A palletizing robot's lower arm is a rectangular steel tube, 120 x 130 mm with a 5 mm wall and 10 mm outside corners. Its foot is cut 35 degrees off square across the 120 mm side, and this part closes the cut. When the robot swings, up to 1.5 kN m twists the tube and tries to push its section out of square. A moving link passes aslant within 6 mm of the cut end's edge when the slides overrun. The tube's other end is already welded shut. One is needed per robot, 100 a year.

A thin plate is very stiff in its own plane, and that is just what keeps a twisted tube square. So I weld a flat plate across the mitre, with no ribs inside.

The slanted cut is 120 / cos 35° = 146.5 mm long and 130 mm wide. I make the plate 3 mm smaller all round, 140.5 x 124 mm with 7 mm corners. It still rests on at least 2 mm of the wall, and the step leaves room for a fillet weld, so no edge has to be prepared.

As the moving link passes aslant and the plate is set in from the edge, 4 mm of S235 still leaves 5 mm of air at the nearest point. A thicker plate would eat into that.

As the far end is shut, hot air from welding would blow through the last of the seam. A 5 mm hole in the middle lets it out. Laser cutting makes outline and hole in one go.

CAD program (CadQuery, mm):

```python
"""Foot cap. Closes the lower arm's mitre and keeps its section square as the waist swings; vented"""

import math
import cadquery as cq

FORK = 65
LOWER_TUBE = (120, 2 * FORK, 5, 10)
LOWER_TUBE_MITRE = -35
TUBE_CAP_T, TUBE_CAP_INSET, TUBE_CAP_VENT = 4, 3, 5


def tube_cap(depth, width, corner, vent=0):
    plate = (
        cq.Workplane("XY")
        .rect(depth - 2 * TUBE_CAP_INSET, width - 2 * TUBE_CAP_INSET)
        .extrude(TUBE_CAP_T)
        .edges("|Z")
        .fillet(corner - TUBE_CAP_INSET)
    )
    if vent:
        plate = plate.faces(">Z").workplane(origin=(0, 0, TUBE_CAP_T)).hole(vent)
    return plate


depth, width, wall, corner = LOWER_TUBE

result = tube_cap(depth / math.cos(math.radians(LOWER_TUBE_MITRE)), width, corner, TUBE_CAP_VENT)
```
